Feed entering a drum separator must be led in from the front wall and kept between the drum's rims. Take the drum's axis and mid-length as datum, seen from the front. The front wall's inner face is 362 mm from mid-length, the side walls are 724 mm apart (342 mm right and 382 mm left of the axis), and the inlet slopes start 469 mm above the axis. Wipers on the drum end at 287 mm from mid-length; its rims, 564 mm across, begin at 309 mm, and must pass this part endways when the drum is drawn. A removable seal plate screws to its back with three M5 screws, at a radius of 309 mm and at 95°, 120° and 145° from the right-hand horizontal. Two inlet slopes, a gate's guide and a cross bar are welded to it and bring about 425 N. The feed is abrasive and damp, and 60 are made yearly.

The part has two duties, a sloping lead-in and an upright skirt, and one fold joins them. I laser cut it from 6 mm 304. That thickness takes the slopes' welds, stands wear, and gives the M5 screws six millimetres of thread.

The lead-in falls at 43° from the wall to the skirt. The skirt's inner face is 292 mm from mid-length: 5 mm outside the wipers. Its back is at 298 mm, which leaves 11 mm before the rim for the seal plate.

Below, the skirt is cut to a 288 mm radius round the drum's axis, so the rim passes endways with 6 mm to spare. The seal plate closes the gap that this leaves above the shell. The screw holes sit 21 mm in from the cut edge.

On either side of the arc the lower edge rises to the side walls, and reaches lower on the left than on the right. The fold has a 9 mm inside radius, one and a half thicknesses.

CAD program (OpenSCAD, mm):

```openscad
/*
Front deflector.

The origin is at the middle of the housing's foot, with z up and the front toward -y; the drum's axis runs along y at x = 20, z = 407.
The part is drawn at the rear, and mirrored to the front.
*/

$fn = 96;
eps = 0.01;

WIDTH = 730;
T = 3;
PLATE = 6;
PLATE_BEND_R = 9;
OUTER = WIDTH / 2;
INNER = WIDTH / 2 - T;
AXIS_X = 20;
AXIS_Z = 407;
PORT_TILT = 30;
HEAD_R = 282;
PASSAGE_R = HEAD_R + 6;  // what is welded into the housing keeps outside this, so that the drum can pass
SLOPE_Z = 876;
DEFLECTOR_ANGLE = 43;
SKIRT_Y = 292;
DEFLECTOR_Y = INNER - PLATE * sin(DEFLECTOR_ANGLE);
SKIRT_Z = SLOPE_Z - (DEFLECTOR_Y - SKIRT_Y) * tan(DEFLECTOR_ANGLE);
SKIRT_ENDS = [[618, 156], [770, 66]];  // height at the side wall, and angle at the drum: left, right
SEAL_SCREW_R = 309;
SEAL_SCREW_STEP = 25;

function polar(radius, angle) = radius * [cos(angle), sin(angle)];

function arc(centre, radius, from, to, steps = 16) =
    [for (i = [0:steps]) centre + polar(radius, from + (to - from) * i / steps)];

SEAL_SCREWS = [for (k = [-1:1]) polar(SEAL_SCREW_R, 90 + PORT_TILT + k * SEAL_SCREW_STEP)];

// Section of the bent plate, in y and z
module sheet_profile() {
    bend_r = PLATE_BEND_R + PLATE;
    bend = [SKIRT_Y + bend_r, SKIRT_Z - bend_r * tan((90 - DEFLECTOR_ANGLE) / 2)];
    polygon(concat(
        [[DEFLECTOR_Y, SLOPE_Z]],
        arc(bend, bend_r, 90 + DEFLECTOR_ANGLE, 180),
        [[SKIRT_Y, AXIS_Z], [SKIRT_Y + PLATE, AXIS_Z]],
        arc(bend, PLATE_BEND_R, 180, 90 + DEFLECTOR_ANGLE),
        [[INNER, SLOPE_Z - PLATE * cos(DEFLECTOR_ANGLE)]]
    ));
}

// What is cut away along y, in x and z
module openings() {
    axis = [AXIS_X, AXIS_Z];
    left_z = SKIRT_ENDS[0][0];
    right_z = SKIRT_ENDS[1][0];
    left = axis + polar(PASSAGE_R, SKIRT_ENDS[0][1]);
    right = axis + polar(PASSAGE_R, SKIRT_ENDS[1][1]);

    // below the skirt
    polygon([
        [-INNER - eps, 0],
        [INNER + eps, 0],
        [INNER + eps, right_z],
        [INNER, right_z],
        right,
        left,
        [-INNER, left_z],
        [-INNER - eps, left_z],
    ]);
    translate(axis) {
        // passage
        circle(r = PASSAGE_R, $fn = 360);
        // screws
        for (p = SEAL_SCREWS)
            translate(p) circle(r = 2.5);  // M5
    }
}

// Slopes in from the wall, and drops as a skirt round the drum's rim.
module rear_deflector() {
    difference() {
        rotate([90, 0, 90])
            linear_extrude(height = 2 * INNER, center = true)
                sheet_profile();
        translate([0, OUTER, 0])
            rotate([90, 0, 0])
                linear_extrude(height = OUTER)
                    openings();
    }
}

mirror([0, 1, 0]) rear_deflector();
```
